- Holds a centrifugal fan, hanging by its motor, over an opening in a cabinet's roof. The air leaves the impeller sideways, all round.
- Datum: the fan's axis at the roof's surface, x to the right, y to the rear.
- Motor: its flange is 72 mm across, with four M4 threads at ±20.5, ±20.5. It must hang from a face 56 mm above the roof, so that the impeller meets its inlet ring.
- Impeller: 220 mm across, from 7 to 50 mm high, 2600 rpm.
- Roof: screw holes of 3.8 mm at ±134, ±22.
- Hood: its top's underside lies 64.5 mm above the roof.
- The motor's cable goes down through the roof at -134, 60 and needs a tie on its way, clear of the impeller.
- Load: 1.35 kg, or 13 N, in air up to 60 C. One per cabinet, 600 a year.

The bridge must hold the motor at a fixed height and block as little air as possible. I bend a hat shape from 2 mm galvanised sheet, which needs no further coating under the hood.

Its legs stand 240 mm apart over their middles and clear the impeller by 9 mm on each side. The strip is 70 mm wide, enough for the motor's flange screws. Seen from the axis, the two legs shade about 18% of the circle, and the rest is open.

The top's underside lies at 56 mm, 6 mm above the impeller. Even if the legs gave no stiffness at the corners, 13 N in mid-span would bend the strip by about 0.4 mm and stress it to 13 x 240 / 4 / 46.7 = 17 MPa.

A tab 16 mm wide reaches 22 mm out from the strip's rear edge, on the side of the cable's hole. The cable is tied to it through a 4.5 mm hole, above the impeller. It is part of the same blank, so it costs no extra piece.

The model, in OpenSCAD:

```openscad
// Fan bridge.

$fn = 96;

BRIDGE_HALF = 120;
BRIDGE_H = 58;
BRIDGE_W = 70;
BRIDGE_SCREW = [134, 22];
MOTOR_SCREW = 20.5;
FAN_TAB = [-70, 16, 57];
GALV = 2;  // galvanised sheet
GALV_R = 2;  // and its bend radius
CLEAR_4 = 4.5;  // clearance holes for 4 and 4.8 mm screws
CLEAR_4_8 = 5.5;
TIE_D = 4;
SIDES = [-1, 1];
eps = 0.01;

function corners(x, y) = [for (i = SIDES, j = SIDES) [i * x, j * y]];

function unit(v) = v / norm(v);
function normal(v) = [-v.y, v.x];
function turned(v, angle) = [v.x * cos(angle) - v.y * sin(angle), v.x * sin(angle) + v.y * cos(angle)];

// Arc of a bend at a corner between the directions a and b, at a distance off from the middle line.
function bend(corner, a, b, off, t, r) =
    let (
        hand = cross(a, b) > 0 ? 1 : -1,
        turn = acos(a * b),
        mid_r = r + t / 2,
        centre = corner - a * mid_r * tan(turn / 2) + normal(a) * hand * mid_r,
        steps = ceil($fn * turn / 360)
    )
    [for (i = [0:steps]) centre + turned(normal(a), hand * turn * i / steps) * (off - hand * mid_r)];

// One face of the sheet, at a distance off from its middle line.
function side(points, off, t, r) =
    let (
        last = len(points) - 1,
        ways = [for (k = [0:last - 1]) unit(points[k + 1] - points[k])]
    )
    concat(
        [points[0] + normal(ways[0]) * off],
        [for (k = [1:last - 1]) each bend(points[k], ways[k - 1], ways[k], off, t, r)],
        [points[last] + normal(ways[last - 1]) * off]
    );

// Section of a sheet of thickness t that is bent along a middle line, with inside radius r.
module strip(points, t, r) {
    low = side(points, -t / 2, t, r);
    high = side(points, t / 2, t, r);
    polygon(concat(low, [for (k = [len(high) - 1:-1:0]) high[k]]));
}

// Middle line of a hat that stands on y = 0, h high over all, with its legs at half and its feet out to foot.
function hat(half, h, foot, t) =
    [[-foot, t / 2], [-half, t / 2], [-half, h - t / 2], [half, h - t / 2], [half, t / 2], [foot, t / 2]];

module oblong(w, h, r) {
    offset(r = r)
        square([w - 2 * r, h - 2 * r], center = true);
}

module drill(d, points, start, end) {
    for (p = points)
        translate([p.x, p.y, start - eps])
            cylinder(d = d, h = end - start + 2 * eps);
}

x = FAN_TAB[0];
w = FAN_TAB[1];
reach = FAN_TAB[2];

difference() {
    union() {
        rotate([90, 0, 0])
            linear_extrude(BRIDGE_W, center = true)
                strip(hat(BRIDGE_HALF, BRIDGE_H, BRIDGE_SCREW.x + 10, GALV), GALV, GALV_R);
        // the motor's cable is tied to it
        translate([x, reach / 2, BRIDGE_H - GALV])
            linear_extrude(GALV)
                oblong(w, reach, 3);
    }
    drill(CLEAR_4_8, corners(BRIDGE_SCREW.x, BRIDGE_SCREW.y), 0, GALV);
    drill(CLEAR_4, concat(corners(MOTOR_SCREW, MOTOR_SCREW), [[x, reach - 1.5 * TIE_D]]), BRIDGE_H - GALV, BRIDGE_H);
}
```
